- One of four long members, in two pairs, on which an oil-filled transformer stands, is anchored and is rolled sideways.
- Measure from the middle of its length, from its back (the face toward its partner, 130 mm away) and from the ground.
- Tank: a flat mild-steel floor 70 mm up, carried out to 258 mm each side. Ribs 8 mm thick stand on the member from 258 to 315 mm, flush with the back.
- Anchors: M16, 380 mm each side, 22.5 mm from the back. The tank's cooling fins hang over them, 264 mm up.
- Rollers: 125 mm, on 35 mm axles, 380 mm each side, between the backs. They must lift the skid by at least 20 mm.
- Cross plates beside the rollers meet the back at 309 to 315 and 445 to 451 mm.
- Load: 32.8 kN in all. On uneven ground two rollers carry it, so 8.2 kN at one axle hole.
- Its ends stay within 545 mm of the middle.
- Outdoors; 2000 a year.

The member needs a flat back for the cross plates, a flat top for the tank and a flange that an anchor can hold. A channel has all three, so it is sawn from S235 section and drilled; S235 also welds readily, and is painted against the weather once welded.

- **Section, 70 x 40 x 5 mm.** The height is that of the tank's floor. If 8.2 kN at the axle bends it about the tank's side, 122 mm away, that is 1.0 kN m / 14.7 cm³ = 68 MPa.
- **Axle holes, 36 mm, at mid-height.** The roller reaches 62.5 - 35 = 27.5 mm below the skid. The axle presses on the web with 8200 / (35 x 5) = 47 MPa.
- **Anchor holes, 18 mm, through both flanges.** They leave 8.5 mm of flange on each side. The fins leave 264 - 70 = 194 mm above the member, so an anchor up to 190 mm long can be put in from above, into a hole drilled before the transformer is set down.
- **Length, 1030 mm.** The ends run 64 mm past the outer cross plates and stay 30 mm inside the limit.

The part in OpenSCAD (millimetres):

```openscad
// Skid channel, along X with its back on y = 0. Z = 0 is at mid-height, 35 mm above the ground.

$fn = 96;

GAUGE_X = 760;
SKID_L = 1030;
SKID_H = 70;
SKID_FLANGE = 40;
SKID_T = 5;
AXLE_D = 36;
ANCHOR_D = 18;

eps = 0.01;

// A channel section with its back on x = 0. Its roots are square, not round
module channel_section(height, flange, wall) {
    difference() {
        translate([0, -height / 2])
            square([flange, height]);
        translate([wall, -height / 2 + wall])
            square([flange, height - 2 * wall]);
    }
}

difference() {
    rotate([90, 0, 90])
        linear_extrude(SKID_L, center = true)
            channel_section(SKID_H, SKID_FLANGE, SKID_T);

    for (x = [-GAUGE_X / 2, GAUGE_X / 2]) {
        // Axle hole, through the back
        translate([x, -eps, 0])
            rotate([-90, 0, 0])
                cylinder(d = AXLE_D, h = SKID_T + 2 * eps);

        // Anchor holes, through both flanges
        translate([x, (SKID_FLANGE + SKID_T) / 2, 0])
            cylinder(d = ANCHOR_D, h = SKID_H + 2 * eps, center = true);
    }
}
```
